- Fixed pivot for the folding linkage that drives a vacuum valve's gate.
- Datum: pivot pin centre; x points away from the bonnet plate, y across the case.
- Pin: 4.97 mm, square to x and y.
- Bonnet plate: stainless 304, face at x = -10 mm. It may be recessed up to 2 mm under this part.
- Two links, 10 mm wide with round ends, turn on the pin through 74 degrees, one on each side. Their inner faces are 4.4 mm apart.
- Room on the bonnet: the stem tube's joint reaches y = 5 mm and the body's mouth lies at y = -7 mm.
- Load when a rod blocks the gate at 5.5 bar: 740 N along +x together with 910 N along +y. It must not yield.
- Works in vacuum at 1e-9 mbar; bake at 200 °C; no trapped air.
- Yearly need: 400.

A blocked gate decides this part, since it then pulls and bends the foot at once. I laser-cut it from 4 mm stainless 304, which leaves 0.2 mm to each link, and weld it to the bonnet.

The foot is 9 mm wide. It sees 910 N × 10 mm − 740 N × 1.5 mm = 7,990 N·mm, and over 4 × 9² / 6 = 54 mm³ that is 148 MPa. The pull adds 740 / 36 = 21 MPa. Annealed 304 yields at about 205 MPa.

The foot sits 1.5 mm off the pin's line, away from the stem tube. Centred, it would leave 0.5 mm to the tube's joint; now there is 2 mm for the weld. The offset also takes a little off the bending.

A tenon 6 mm wide places the boss in a slot in the bonnet, and the shoulders beside it stand on the plate. Fillets run along both flat sides over the full width. The 5 mm hole is reamed after welding, so heat can't shift the pivot.

The part in build123d (millimetres):

```python
"""Anchor boss. It stands on its shoulders and is welded over its full width, to bear the piston's push when the gate is blocked."""

from build123d import *

MID_Z = 43
HOLE_D = 5
LINK_T = 4
SHEET_PLAY = 0.2
ANCHOR, ANCHOR_W, TENON_W, TENON_L = Vector(10, -31, MID_Z), 9, 6, 2
TENON_Y = ANCHOR.Y - (ANCHOR_W - TENON_W) / 2

with BuildPart() as boss:
    with BuildSketch():
        r, foot = ANCHOR_W / 2, Vector(-ANCHOR.X, TENON_Y - ANCHOR.Y)
        Polygon((0, -r), (0, r), (-r, r), (foot.X, foot.Y + r), (foot.X, foot.Y - r), align=None)
        Circle(r)
        with Locations(foot):
            Rectangle(TENON_L - SHEET_PLAY, TENON_W, align=(Align.MAX, Align.CENTER))
    extrude(amount=LINK_T / 2, both=True)
    Hole(HOLE_D / 2)

result = boss.part
```
